Each wrist joint of a robot arm is open at one end, where its electronics sit, and this part closes it. The datum is the centre of the housing's rim, on the joint's axis. The rim is 116 mm across outside and 108 mm inside, slants by 21°, and is highest on the side where the neighbouring link branches off with a rounded flare. That link's neck is 114 mm across, its axis crosses the joint's at right angles 39 mm below the datum, and a 6.5 mm round blends it into the housing. A foam gasket 3 mm thick, to be pressed to 2 mm, lies on the rim. Three pillars with M3 threads stand 47.5 mm off the axis, at 60°, 180° and 300° from the high side, with their tops 22, 13 and 22 mm above the datum. Wires arch up to about 20 mm. People lean on and bump the arm, hoses spray it, and fitters open it for repairs. 3,000 are needed a year.

Fitters will remove this part often and people will knock it, so it is a tough PC-ABS shell with a 2.5 mm wall and an 8 mm round at its top edge. The top slopes 7° and its middle stands 28.5 mm above the datum, clear of the wires.

A skirt reaches 2.5 mm below the rim with about 0.6 mm of room a side. It hides the gasket and centres the cap before any screw goes in. It is cut away where the flare to the neighbouring link rises.

Screws that clamp plastic work loose as it creeps. Here shoulder screws stop on the pillars. Their 4 mm shoulder passes a 2.8 mm floor and leaves 1.2 mm for a 1.5 mm rubber washer, squeezed by 20%, which also seals the hole.

At this volume a mould pays. The wall has 1.5° of draft, and the screw wells have 3° and open toward the edge.

CAD program (build123d, mm):

```python
"""Small cap. The centre of the housing's rim is at z = 39; x points to its high side, where the side mouth leads to the neighbouring link."""

import math
from types import SimpleNamespace as Sizes
from build123d import *

SHOULDER_OFFSET = 245
WRIST_PITCH = 159.3
SLIP = 0.04  # play of a pilot or a bonded seat, on the diameter
SEAM_GAP = 1.5
SEAM_PLAY = 0.02  # least play of a spigot in its H7 socket, on the diameter
CORD_GROOVE = 2
SOCKET_FLOOR = 4
CORE_STOCK = 1.5
DOWEL, DOWEL_LENGTH = 4, 10
BOARD = 1.6
RIM_SLOPE, CROWN_SLOPE = 21, 7
GASKET_SET = 2
CAP_WALL, CAP_LIP, CAP_SKIRT, CAP_BEAD, CAP_DRAFT = 2.5, 2, 2.5, 2.6, 1.5
CAP_FLOOR = 2.8
WELL_ROUND = 0.8  # between the floor and the wall of a screw well, clear of the washer
MOTOR_SIDE, BRAKE_SIDE = 120, 240  # where the leads come up, from the side mouth
SHIELD = 6
SHIELD_LIP = 0.5
SPRING_ROOM = 2
FLANGE_PLATE = 16
BEARING_WIDTH = 7
CABLE_TUBE_WALL = 2
RING_SEAT = 7
RING_LIP = 1
SHIM = 0.5  # one for each encoder ring, picked from 0 to 1 in steps of 0.05 to set its air gap
CARRIER_LIP = 2
LEAD_ROOM = 3
BRIDGE_ROW = 38
BRIDGE_PITCH = 28
PAD_SET = 0.8
COIL_ROOM, ROTOR_COLLAR = 2, 3  # air under a winding; the shaft's collar, which lies in a recess of the rotor
SHOULDER_SCREW = {3: Sizes(shoulder=4, head=7, height=2.5, key=2), 4: Sizes(shoulder=5, head=9, height=3, key=2.5)}


def around(count, first=0):
    return [first + 360 * k / count for k in range(count)]


def polar(r, angle, *z):
    return (r * math.cos(math.radians(angle)), r * math.sin(math.radians(angle)), *z)


def seam_sizes(**given):
    k = Sizes(**given)
    k.spigot = k.bore - SEAM_PLAY / 2
    k.step = k.bore - SOCKET_FLOOR
    k.cored = k.step - CORE_STOCK
    k.groove = k.step + (SOCKET_FLOOR - CORD_GROOVE) / 2
    k.inner = k.seat - max(k.screw, DOWEL_LENGTH + 3) - 0.5
    k.angles = around(k.count, 180 / k.count)
    k.slot = (k.depth + DOWEL) / 2 + 0.5
    return k


LARGE_SEAM = seam_sizes(name="Large", r=100, neck=98.5, seat=97.5, bore=91.5, depth=15, count=24, m=5, screw=16, o_ring=174)
SMALL_SEAM = seam_sizes(name="Small", r=58, neck=57, seat=56, bore=51.5, depth=11, count=18, m=4, screw=12, o_ring=95)


def in_row(x, y):
    """A place on a drive board, along and across its row of bridges."""
    return polar(math.hypot(x, y), MOTOR_SIDE - math.degrees(math.atan2(x, y)))


def joint_sizes(**given):
    s = Sizes(**given)
    s.r = s.seam.r
    s.inside = s.r - s.wall
    s.spigot_end = s.face - SEAM_GAP - s.seam.depth
    s.out = s.face + s.gear_sunk  # the gear's output face
    s.floor = s.out + s.gear_length  # the bulkhead's two sides
    s.deck = s.floor + s.bulkhead
    s.well_floor = s.deck - s.coil_well  # the winding's end dips into a well in the bulkhead
    s.stator_z = s.well_floor + COIL_ROOM
    s.stack = (s.stator_z + s.winding, s.stator_z + s.stator_length - s.winding)
    s.rotor_seat = s.stack[0] + ROTOR_COLLAR
    s.barrel_top = s.stator_z + s.stator_length + 4
    s.brake_z = s.barrel_top + SHIELD
    s.rear_bearing = s.brake_z - SHIELD_LIP - BEARING_WIDTH
    s.front_bearing = s.out - BEARING_WIDTH
    s.brake_top = s.brake_z + s.brake_length
    s.spring_z = s.front_bearing - SPRING_ROOM
    s.board_z = s.brake_top + 13
    s.track_z = s.board_z - 1.4  # 0.5 under the encoder chips
    s.shaft_top = s.track_z - RING_SEAT - SHIM
    s.plate_z = s.board_z + BOARD + s.standoff
    s.boss, s.boss_tops = s.m + 1, [seat - length for seat, length in zip(s.cap_seats, s.pillars)]
    s.tube_z = s.out - FLANGE_PLATE
    s.tube_length = s.track_z - RING_LIP - s.tube_z
    s.shield_screws = s.stator + s.m + 1.5
    s.shield = s.shield_screws + s.m - 0.5
    s.shield_screw = round(s.board_z - s.barrel_top)  # through the board's carrier and the end shield
    s.screw_seat = s.board_z - 1.5 * s.m - 1
    s.carrier, s.carrier_r, s.carrier_bore = "heat plate" if s.cooled else "board carrier", s.shield + CARRIER_LIP, s.shield_screws - s.m - 1
    s.pad_height = PAD_SET if s.cooled else LEAD_ROOM
    s.board_posts, s.board_screws = [polar(s.pad_circle, a) for a in s.pad_angles], []
    if s.cooled:  # between the bridges, and beside the motor's, the bus's and the brake's plugs
        for side in (1, -1):
            s.board_screws += [in_row(side * BRIDGE_PITCH / 2, BRIDGE_ROW), polar(s.shield_screws + 1, MOTOR_SIDE + side * 26), (s.bus_plug[0] - 11, side * 32)]
        s.board_screws.append(polar(s.pad_circle, BRAKE_SIDE - 25))
    s.board_pins = [polar(s.pin_circle, a) for a in (0, 192)]
    s.brake_screws = s.brake - s.m - 1
    s.way = s.inside - 6  # where wires pass the board
    s.eye = s.way - 2
    s.gear_angles, s.ring_angles, s.brake_angles = around(12, s.ribs[0] - 15), around(16), around(3, 30)
    return s


def nonius(chip, pairs, pole):
    """An encoder ring as its chip asks: the master track's pole pairs and pole width set every radius."""
    master = pairs * pole / math.pi
    return Sizes(chip=chip, pairs=pairs, pole=pole, reader=master - 1.8, inner=round(master - 5.6), outer=round(master + 2))


def ball_bearing(name, bore, outside, width, race, ball):
    return Sizes(name=name, inner=bore / 2, outer=outside / 2, width=width, race=race, ball=ball)


def shaft_sizes(**given):
    h = Sizes(**given)
    h.journal, h.outer = h.bearing.inner, h.bearing.outer
    h.clamp, h.clamp_screws = h.outer + 7.5, [polar(h.outer + 4, a) for a in around(3, 90)]
    h.tube_end, h.tube_bore = h.tube_bearing.inner, h.tube - CABLE_TUBE_WALL
    h.tube_journal = h.tube_end - SLIP / 8
    h.hub_seat = h.cam + h.hub_press / 2  # s6, in the H7 bore of the coupling's hub
    return h


BIG_SHAFT = shaft_sizes(bearing=ball_bearing("6807", 35, 47, BEARING_WIDTH, 19.6, 1.6), tube_bearing=ball_bearing("6704", 20, 27, 4, 11.3, 0.8), snap=Sizes(groove=16.85, width=1.5, depth=2.3),
                        bore=12, cam=18.5, seal=20, seal_seat=26, seal_width=7, collar=24, rotor=22, shoulder=19.3, brake=16.5, tube=11, tube_press=0.04, shims=((25, 33), (20, 28)), track=nonius("iC-MU150", 32, 1.5),
                        hub_press=0.05, set_torque=0.3, spring=Sizes(waves=4, strip=0.5, force=90))
SLIM_SHAFT = shaft_sizes(bearing=ball_bearing("6804", 20, 32, BEARING_WIDTH, 11.9, 1.6), tube_bearing=ball_bearing("6700", 10, 15, 4, 5.9, 0.6), snap=Sizes(groove=9.6, width=1.2, depth=1.75),
                         bore=6.5, cam=11, seal=12.5, seal_seat=16, seal_width=4, collar=15, rotor=13, shoulder=11.5, brake=9.5, tube=6, tube_press=0.03, shims=((13, 19), (10, 16)), track=nonius("iC-MU", 32, 1.28),
                         hub_press=0.04, set_torque=0.2, spring=Sizes(waves=3, strip=0.4, force=50))
PAIRED_RIBS = [a + side for a in around(3, 60) for side in (-15, 15)]  # clear of the bosses above them and of the three wire ways
LARGE = joint_sizes(
    name="Large", seam=LARGE_SEAM, shaft=BIG_SHAFT, wall=5, face=-115, mouth=SHOULDER_OFFSET - 115 - SEAM_GAP, blend=8, rim=65.5, top=110, crown=17,
    window=(60, 104, 20), bulkhead=12, coil_well=0, ribs=PAIRED_RIBS, m=4, standoff=20, pad_circle=48, pad_angles=(65, 175, 280), pin_circle=34,
    post=86, posts=around(6, 30), cap_seats=(105.5, 95.5, 85.5, 85.5, 95.5, 105.5), pillars=(20, 35, 55, 55, 35, 20),
    gear_size=40, gear=85, gear_sunk=8, gear_length=53, gear_screws=79, gear_m=6, gear_screw=45, brim=4, race=70.5, race_width=30,
    pitch=50.8, ring=67.5, ring_width=17, ring_screws=61, ring_screw=45, seal=80, seal_seat=90, seal_width=7,
    stator=65, stator_length=43, winding=7, air_gap=42, brake=56, brake_length=26, brake_screw=35,
    rated=484, peak=738, speed=120, motor=6.2, amps=25, holds=10, cooled=True,
    bus_plug=(58, 17), bus_bay=26, plug_way=17, lead_plug=65, lead_bay=30, notch=32, notch_depth=12, lead="AWG16", lead_pitch=3.1, phases=((1, 4), (2, 5), (3, 6)), thermistor=(12.5, 18),
    grams=Sizes(flexspline=390, ring=770, cam=685, slider=12, hub=56, outer=1520, inner=1620, stator=2050, rotor=800, magnet=1380, disc=165))
SMALL = joint_sizes(
    name="Small", seam=SMALL_SEAM, shaft=SLIM_SHAFT, wall=4, face=-82, mouth=WRIST_PITCH - 82 - SEAM_GAP, blend=6.5, rim=39, top=67.5, crown=8,
    window=(36, 64, 4), bulkhead=6.5, coil_well=2.5, ribs=around(3, 85), m=3, standoff=12, pad_circle=37, pad_angles=around(3, 60), pin_circle=37,
    post=47.5, posts=around(3, 60), cap_seats=(61, 52, 61), pillars=(15, 35, 15),
    gear_size=20, gear=45, gear_sunk=5, gear_length=33.5, gear_screws=42, gear_m=3, gear_screw=30, brim=3, race=37, race_width=20,
    pitch=25.4, ring=35, ring_width=9.5, ring_screws=31, ring_screw=30, seal=42.5, seal_seat=50, seal_width=6,
    stator=32, stator_length=29, winding=4.5, air_gap=21, brake=32, brake_length=16, brake_screw=25,
    rated=64, peak=107, speed=210, motor=0.85, amps=6, holds=1.5, cooled=False,
    bus_plug=(32, 15), bus_bay=18, plug_way=13, lead_plug=33, lead_bay=28, notch=19, notch_depth=10, lead="AWG20", lead_pitch=2.5, phases=((1,), (2,), (3,)), thermistor=(6.5, 10),
    grams=Sizes(flexspline=90, ring=120, cam=58, slider=8, hub=24, outer=260, inner=255, stator=360, rotor=130, magnet=230, disc=30))


def section(points):
    """A half section in the XZ plane from (r, z) or (r, z, corner radius)."""
    with BuildSketch(Plane.XZ) as sketch:
        Polygon(*[p[:2] for p in points], align=None)
        for r, z, radius in (p for p in points if len(p) == 3):
            fillet(sketch.vertices().sort_by_distance((r, z, 0))[0], radius)
    return sketch.sketch


def turn(points, mode=Mode.ADD):
    revolve(section(points), Axis.Z, mode=mode)


def circles(places, d, plane):
    with BuildSketch(plane) as sketch:
        with Locations(*places):
            Circle(d / 2)
    return sketch.sketch


def on_circle(r, angles):
    return [polar(r, a) for a in angles]


def holes(places, d, start, end):
    extrude(circles(places, d, Plane.XY.offset(start)), end - start, mode=Mode.SUBTRACT)


def rim_plane(s, lift=0):
    """The slanted face that the cap lies on."""
    return Plane(Pos(0, 0, s.rim) * Rot(0, -RIM_SLOPE, 0)).offset(lift)


def cap_wells(s, grow, lift, corner):
    """The screw wells, open toward the edge."""
    with BuildPart() as wells:
        for angle, seat in zip(s.posts, s.cap_seats):
            with BuildSketch(Plane(Rot(0, 0, angle) * Pos(s.post + 10, 0, seat + lift))):
                SlotCenterToCenter(20, SHOULDER_SCREW[s.m].head + 2 + 2 * grow)
            extrude(amount=25, taper=-3)
        fillet([e for well in wells.solids() for e in well.faces().sort_by(Axis.Z)[0].edges()], corner)
    return wells.part


def dome(s, wall):
    """A drafted drum with a sloping top and a round edge."""
    low, r = s.rim - (s.r + 10) * math.tan(math.radians(RIM_SLOPE)), s.r + 0.4 - wall
    with BuildPart() as body:
        turn([(0, low), (r, low), (r - 2 * s.r * math.tan(math.radians(CAP_DRAFT)), low + 2 * s.r), (0, low + 2 * s.r)])
        split(bisect_by=Plane(Pos(0, 0, s.top - wall) * Rot(0, -CROWN_SLOPE, 0)), keep=Keep.BOTTOM)
        fillet(body.faces().sort_by(Axis.Z)[-1].edges(), s.crown - wall)
    return body.part


def rim_outline(s, lift, *radii):
    """Where upright cylinders meet the slanted rim."""
    with BuildSketch(rim_plane(s, lift)) as sketch:
        with Locations((lift * math.tan(math.radians(RIM_SLOPE)), 0)):
            for r, mode in zip(radii, (Mode.ADD, Mode.SUBTRACT)):
                Ellipse(r / math.cos(math.radians(RIM_SLOPE)), r, mode=mode)
    return sketch.sketch


def cap_skin(s):
    with BuildPart() as skin:
        loft([rim_outline(s, -CAP_SKIRT, s.r + CAP_BEAD), rim_outline(s, GASKET_SET + CAP_LIP, s.r + CAP_BEAD - 0.1),
              rim_outline(s, GASKET_SET + CAP_LIP + 3, s.r - 3)], ruled=True)
        fillet(skin.edges().filter_by(lambda e: e.is_closed).sort_by(Axis.Z)[1], CAP_BEAD)
        add(dome(s, 0))
        split(bisect_by=rim_plane(s, -CAP_SKIRT), keep=Keep.TOP)
        add(cap_wells(s, 0, CAP_FLOOR, WELL_ROUND), mode=Mode.SUBTRACT)
    return skin.part


def cap_room(s):
    with BuildPart() as room:
        add(dome(s, CAP_WALL))
        add(cap_wells(s, CAP_WALL - 0.5, 0, CAP_FLOOR), mode=Mode.SUBTRACT)
        fillet(room.edges(Select.NEW), CAP_WALL / 2)  # where the wells meet the wall inside
        skirt = s.r + (1.1 if s is LARGE else 0.5)  # it hides the gasket and centres the cap before the screws go in
        loft([rim_outline(s, -CAP_SKIRT - 1, skirt + 0.2), rim_outline(s, GASKET_SET, skirt)])
    return room.part


def cap_relief(s):
    """Where the skirt clears the blend to the side mouth."""
    with BuildPart() as relief:
        extrude(circles([(0, 0)], 2 * (s.seam.neck + 0.7 * s.blend), Plane(Rot(0, 90, 0)).offset(0.8 * s.r)), 0.3 * s.r)
        split(bisect_by=rim_plane(s, -CAP_SKIRT - 1), keep=Keep.TOP)
    return relief.part


def cap_hole(s):
    return SHOULDER_SCREW[s.m].shoulder + 0.5


s = SMALL

with BuildPart() as part:
    add(cap_skin(s))
    add(cap_room(s), mode=Mode.SUBTRACT)
    add(cap_relief(s), mode=Mode.SUBTRACT)
    holes(on_circle(s.post, s.posts), cap_hole(s), s.plate_z, s.top + 10)

result = part.part
```
